Crews take the camera gimbal off a quadcopter by hand, and this nut-like part holds the two halves of the coupling together. Heights count from the plane where they meet. The lower half has a male M44 x 1 thread from there down to -6.5 mm, and a key that stands 8 mm up from its face. The upper half has a flange 42 mm across and 3 high, then a 36 mm neck with an O-ring of 34 x 1.5 mm in a groove between 3.5 and 5.5. Sprung contacts must not meet until the key has lined them up. The gimbal weighs 1.9 kg with its camera, which a hard landing triples to 56 N, and rotors shake it constantly. Plates lie 11 mm above and below the plane, and rubber dampers begin 52 mm from the axis. 40 are needed each year.

The thread must not start before the key is in its hole. It reaches only 5 mm below the flange's face, and the key stands out 8 mm, so the key is 3 mm into its hole when the first turn catches.

A lip 3 mm thick rests on the flange and pulls the halves together; 56 N is little for it. The lip's bore is 36.64 mm, which clears the neck and squeezes the O-ring by 12 %. That drag keeps the ring from shaking loose, with no lock to forget.

Between thread and lip the bore opens to 44.6 mm, which gives the threading tool somewhere to run out. Outside it is 49 mm across and 11 high, leaving at least 2.2 mm of wall, and finger room between the plates. All of it is concentric, so it is turned from 6061-T6.

The model, in CadQuery:

```python
"""Twist ring."""

import math
import cadquery as cq

RING_THREAD_L = 5
TWIST_RING = [(22, -RING_THREAD_L), (24.5, -RING_THREAD_L, 0.5), (24.5, 6, 0.5), (18.32, 6, 0.3), (18.32, 3, 0.4), (22.3, 3), (22.3, 0.5), (22, 0.5)]  # to be knurled outside, which the model leaves out


def chamfered(profile):
    """A half section's points (radius, z), each third number worked out as a chamfer."""
    points = []
    for before, p, after in zip(profile[-1:] + profile, profile, profile[1:] + profile[:1]):
        if len(p) == 2:
            points.append(p)
        else:
            points += [tuple(round(v + (w - v) * p[2] / math.dist(p[:2], q[:2]), 4) for v, w in zip(p[:2], q)) for q in (before, after)]
    return points


result = (
    cq.Workplane("XZ")
    .polyline(chamfered(TWIST_RING))
    .close()
    .revolve(360, (0, 0, 0), (0, 1, 0))
)
```
